Small fixed axle for the rollers inside a rover's track, which runs in abrasive dust. Positions are from the track's middle plane.

- Two side frames: inner faces at ±33 mm, each with a 4.5 mm hole for an M4 x 12 screw through 4 mm of sheet.
- Two ball bearings, 8 x 16 x 5 mm, with their inner sides at ±26 mm.
- A 2 mm spacer ring, 8.1 mm bore, stands between each bearing and its frame.
- The roller's bore between the bearings is 14 mm.
- Worst load: 260 N on one roller, when the track stands on a stone.
- The axle must not turn, and must hold the frames at their distance.
- 40 a year.

Forty a year are needed, so the axle should need little cutting. It starts as 10 mm drawn stainless bar, which resists rust and turns well. The middle 52 mm keeps the bar's own diameter and forms the two shoulders. At 10 mm they touch only the bearings' inner rings and clear the roller's bore by 2 mm all round.

The ends are turned to 7.99 mm for a sliding fit in the bearings. Each is 7 mm long: 5 for the bearing and 2 for the spacer ring. The total of 66 mm fills the space between the frames, so the end screws clamp frame and axle together.

Each end has an M4 thread 10 mm deep, of which the screw uses 8. Strength is no issue: 130 N at 4.5 mm from the frame gives about 12 MPa in the drilled end.

The part in CadQuery (millimetres):

```python
"""Roller axle."""

import cadquery as cq

PITCH = {2: 0.4, 2.5: 0.45, 3: 0.5, 4: 0.7, 5: 0.8, 6: 1.0}
WHEEL_T = 6
WHEEL_Z = 25
FRAME_Z = 33
AXLE_D = 8
AXLE_SHOULDER_D = 10


def tap(body, face, m, depth):
    return (
        body.faces(face)
        .workplane(origin=(0, 0, 0))
        .cboreHole(m - PITCH[m], m, depth, depth + 2 * PITCH[m])
    )


BEARING_688 = (8, 16, 5)
WHEEL_HALF = WHEEL_Z + WHEEL_T
BEARING_Z = WHEEL_HALF - BEARING_688[2]


def round_bar(d, half, lead_in=0.3):
    return cq.Workplane("XY").cylinder(2 * half, d / 2).edges("%CIRCLE").chamfer(lead_in)


axle = round_bar(AXLE_D - 0.01, FRAME_Z).union(round_bar(AXLE_SHOULDER_D, BEARING_Z))
for end in (">Z", "<Z"):
    axle = tap(axle, end, 4, 10)

result = axle
```
